Hold down two lead-acid batteries in a mower's electrical box. They stand end to end in a tray and together measure 362 mm long, 77 mm wide and 167 mm high, with 6 kg each.

Use the two M5 studs that rise from the floor, 198 mm to either side of the joint between the batteries and 14 mm ahead of their centre line. The tray's floor runs on under the strap's feet, so they stand level with the batteries' undersides. Foam lines the contact faces: 4 mm thick on top when squeezed, 1.5 mm at each end.

The terminals sit 24 mm behind the centre line and are 14 mm across. Metal must stay at least 10 mm away from them.

The mower works on 45° slopes and takes bumps of 3 g. Batteries are changed every few years with a socket spanner. 400 a year.

A single hat-shaped strap goes over both batteries and reaches both studs. Inside it is 365 mm long and 171 mm high, the batteries plus their squeezed foam.

It is 2 mm S235, laser-cut, folded four times and zinc plated. At 30 mm wide and centred on the studs, it stays 16 mm from the terminals.

A 3 g bump lifts 12 kg with 353 N, or 177 N in each leg. That is only 3 MPa of tension. The feet matter more: between leg and nut the pull has about 10 mm of lever, which bends the 30 × 2 mm foot with some 90 MPa. The long top is limp and bows a little, until the batteries bear near its folded corners.

Each foot is 26 mm long with a 5.5 mm hole. The nuts lie outside the legs, open to a socket from above.

CAD program (build123d, mm):

```python
"""Battery strap. x points forward, y along the batteries. The origin is midway between the studs, under the feet: 14 ahead of the batteries' centre line."""

from build123d import *

COVER = 2  # thickness of the sheet
CLEAR = {3: 3.4, 4: 4.5, 5: 5.5, 6: 6.6, 8: 9, 10: 11, 12: 13.5}
BATTERY = (77, 181, 167)
STRAP_W = 30
STRAP_FOOT = 26
BATTERY_PLAY = 1.5
PAD_SQUEEZED = 4
STRAP_STUD_Y = BATTERY[1] + 17


def outline(corners):
    """A sketch through corners (x, y) or (x, y, radius)."""
    with BuildSketch() as sketch:
        Polygon(*[c[:2] for c in corners], align=None)
        for x, y, r in (c for c in corners if len(c) == 3):
            fillet(sketch.vertices().sort_by_distance((x, y, 0))[0], r)
    return sketch.sketch


def folded_corners(line, t):
    """Corners of the section of a sheet t thick that lies to the left of a line of corners; the inside radius is t unless a corner gives its own."""
    ways = [Vector(b[0] - a[0], b[1] - a[1]).normalized() for a, b in zip(line, line[1:])]
    near, far = [], []
    for corner, before, after in zip(line, ways[:1] + ways, ways + ways[-1:]):
        mitre = (before + after) / (1 + before.dot(after))
        turn, r = before.cross(after).Z, corner[2] if len(corner) == 3 else t
        radii = [(), ()] if abs(turn) < 1e-9 else [(r + t,), (r,)] if turn > 0 else [(r,), (r + t,)]
        near.append((*corner[:2], *radii[0]))
        far.append((corner[0] - t * mitre.Y, corner[1] + t * mitre.X, *radii[1]))
    return near + far[::-1]


def folded(line, t):
    return outline(folded_corners(line, t))


half, high = BATTERY[1] + BATTERY_PLAY, BATTERY[2] + PAD_SQUEEZED
with BuildPart() as strap:
    extrude(Plane.YZ * folded([(-half - STRAP_FOOT, 0), (-half, 0), (-half, high), (half, high), (half, 0), (half + STRAP_FOOT, 0)], COVER), STRAP_W / 2, both=True)
    with Locations((0, -STRAP_STUD_Y, 0), (0, STRAP_STUD_Y, 0)):
        Hole(CLEAR[5] / 2)

result = strap.part
```
